- Gives the screws along one straight side of a robot's deck something to hold, inside the base's thin wall.
- Datum: the wall's inner face, at the middle of the flat and level with the wall's top edge.
- Wall: steel, 1.21 thick, flat for 99 mm each way from the middle, then curved.
- Deck: lies on the wall's top edge. It has 8 mm holes for M6 screws, 8.8 in from the wall's face and 78 each way from the middle.
- Load: 125 N up or down at each screw, if the two straight sides alone take a push on the tower that stands on the deck.
- Nobody can hold a nut under these holes once the deck is on.
- Wet wiping outside; some damp inside.
- Two per robot, 400 a year.

Because nobody can hold a nut under the deck, the threads must be captive. A flat bar of 3.04 mm S235, cut by laser, takes two pressed-in M6 nuts in 8.7 mm holes. It is then welded to the wall and coated with it.

Each screw pulls 8.8 mm from the wall: 125 × 8.8 = 1,100 N mm. Spread over 20 mm of bar, that is about 36 MPa. In the wall's own 1.21 mm gauge it would be about 225 MPa, close to yield.

The bar is 20 wide, which leaves 11.3 mm from the hole's centre to the free edge. One bar 180 long carries both nuts, so their spacing is cut rather than set by the welder, and it ends 9 mm before the wall begins to curve. The free corners are rounded to 5 mm.

The model, in CadQuery:

```python
"""Side bar, z up. The origin is on the robot's upright middle axis, level with the bar's underside; the brief's datum lies at (248.79, 0, 3.04). SIDE_X is the wall's outer face."""

import cadquery as cq

SKIN = 1.21
PLATE = 3.04
WELD_GAP = 0.1
CLINCH_HOLE = {4: 5.4, 5: 6.4, 6: 8.7}  # self-clinching nuts
SIDE_X = 250
SIDE_SCREW = (240, 78)
SIDE_BAR = (20, 180)

result = (
    cq.Workplane("XY")
    .center(SIDE_X - SKIN - WELD_GAP - SIDE_BAR[0] / 2, 0)
    .rect(*SIDE_BAR)
    .extrude(PLATE)
    .edges("|Z and <X")
    .fillet(5)
    .cut(
        cq.Workplane("XY")
        .pushPoints([(SIDE_SCREW[0], s * SIDE_SCREW[1]) for s in (-1, 1)])
        .circle(CLINCH_HOLE[6] / 2)
        .extrude(PLATE)
    )
)
```
